Water creeps down the inside of a patrol robot's ASA nose from its rear edge, and must be made to fall into a gutter 400 mm long below. The nose's inner face falls toward the front at 13.6 degrees; the gutter's floor runs from 12 mm ahead of the nose's edge to 19 mm behind it, and its front brink, with a rubber lip that touches the nose, is 19 mm ahead of the edge. To open the robot the nose is lifted 6 mm and then drawn forward over that lip, so whatever hangs from it must pass; 50 a year, outdoors.

Water follows a smooth face until it meets an edge that it can't climb round, so a plain bar with square edges under the nose is enough. It is sawn from 6 mm ASA sheet, since a laser melts the edges of ASA and drives poisonous hydrogen cyanide out of it. ASA glues well to the nose and grows with it in the sun.

It is 8 mm wide, for a sound glue joint, and sits 1 mm in from the nose's edge, so its drops land on the gutter's floor. Its depth is set by the way the nose comes off: 6 mm hangs only about 1.3 mm below the gutter's brink, so the 6 mm lift carries it clear of the lip. The length of 388 mm stops 6 mm short of each end of the gutter, and every drop falls inside.

The model, in OpenSCAD:

```openscad
// Drip strip. Glued under the nose's rear edge, it hangs into the gutter, so that no water creeps down the nose's inside.
// The origin is the middle of its glued face, 5 mm ahead of the nose's edge; it is drawn level, and is glued on at the nose's 13.6 degrees.

$fn = 96;

GUTTER_X = 200;
DRIP_STRIP = [8, 6];

translate([0, 0, -DRIP_STRIP[1]])
    linear_extrude(DRIP_STRIP[1])
        square([2 * GUTTER_X - 12, DRIP_STRIP[0]], center = true);
```
